A linear drive inside a round housing makes up to 17 W, and part of that must leave through the housing's curved outer wall into still air at up to 40 °C, without a fan. The wall's outside radius is 157 mm. From a datum on the drive's centreline, 30 mm above the table, the wall offers M2.5 threads 26.5 mm to each side at heights of 28 and 92 mm; the cooler may stand from that datum up to 100 mm, be 70 mm wide and reach out to radius 180 mm. Under about half of its width the machine's base runs on beyond the wall, 1 mm below the datum. It carries only its own weight. Six go on each machine, so 360 are needed a year.

Still air needs upright channels and plenty of surface, and a constant upright section is what extrusion gives. At 98 mm each, 360 pieces use about 35 m of 6063 bar a year, and only the ends, screw seats and rounded top need milling.

The back is curved to 157 mm so that it lies on the wall. Thirteen fins, 1.5 mm thick at 5.3 mm pitch, make the section 65.1 mm wide and leave 3.8 mm gaps. Most gaps are 11.5 to 14.2 mm deep, under four times their width, which keeps the die's tongues stout; two are 2 mm shallower. The surface comes to about 0.038 m². Above the base the channels' lower ends are all but shut; there they draw their air through their open fronts, and cool somewhat less.

The four screws fall on the second fin from each side. A 5.5 mm counterbore cuts through the fin there and leaves 2.75 mm of metal at the screw's axis. The floor of the next gap outward lies 0.7 mm below this seat, so the head bears on only about 60% of its ring, or 5.9 mm². With 500 N in the screw that is 85 MPa, which 6063-T6 bears.

CAD program (CadQuery, mm):

```python
"""Outer sink. z = 0 is at the datum's height; x runs outward from the axis of the round wall, not from the drive."""

import math
import cadquery as cq

CLEARANCE = {1.6: 1.8, 2: 2.4, 2.5: 2.9, 3: 3.4, 4: 4.5, 5: 5.5, 6: 6.6}
COUNTERBORE = {1.6: 3.3, 2: 4.2, 2.5: 5.5, 3: 6, 4: 7.5, 5: 9.5}
HUB_R = 157
SINK_Z = 30
SINK_ROUND = 4
SINK_BASE = 2.5
SINK_M = 2.5
OUTER_H, OUTER_TIP, OUTER_FINS, OUTER_PITCH, OUTER_FIN = 98, 171, 13, 5.3, 1.5
OUTER_FULL_GAPS, OUTER_FULL = (3, 10), 2  # two gaps are this much shallower
OUTER_SCREW_ZS, OUTER_SEAT = (58, 122), 157.5

SIDES = (1, -1)
OUTER_W = (OUTER_FINS - 1) * OUTER_PITCH + OUTER_FIN
OUTER_SCREW_Y = (OUTER_FINS - 3) / 2 * OUTER_PITCH
OUTER_HOLES = [(side * OUTER_SCREW_Y, z) for side in SIDES for z in OUTER_SCREW_ZS]


def outer_sink_blank():
    edge_x = math.sqrt(HUB_R**2 - (OUTER_W / 2) ** 2)
    blank = (
        cq.Workplane("XY")
        .moveTo(edge_x, -OUTER_W / 2)
        .lineTo(OUTER_TIP, -OUTER_W / 2)
        .lineTo(OUTER_TIP, OUTER_W / 2)
        .lineTo(edge_x, OUTER_W / 2)
        .threePointArc((HUB_R, 0), (edge_x, -OUTER_W / 2))
        .close()
        .extrude(OUTER_H)
    )
    for gap in range(OUTER_FINS - 1):
        y = (gap + 1 - OUTER_FINS / 2) * OUTER_PITCH
        root = round(math.sqrt((HUB_R + SINK_BASE) ** 2 - y**2), 1) + OUTER_FULL * (gap in OUTER_FULL_GAPS)
        blank = blank.cut(
            cq.Workplane("XY", origin=(root, y, 0)).box(
                OUTER_TIP, OUTER_PITCH - OUTER_FIN, OUTER_H, centered=(False, True, False)
            )
        )
    return blank


sink = outer_sink_blank().faces(">X").edges(">Z").fillet(SINK_ROUND)

result = (
    sink.copyWorkplane(cq.Workplane("YZ", origin=(OUTER_TIP, 0, -SINK_Z)))
    .pushPoints(OUTER_HOLES)
    .cboreHole(
        CLEARANCE[SINK_M],
        COUNTERBORE[SINK_M],
        OUTER_TIP - OUTER_SEAT,
        depth=OUTER_TIP - OUTER_SEAT + 2 * SINK_BASE,
    )
)
```
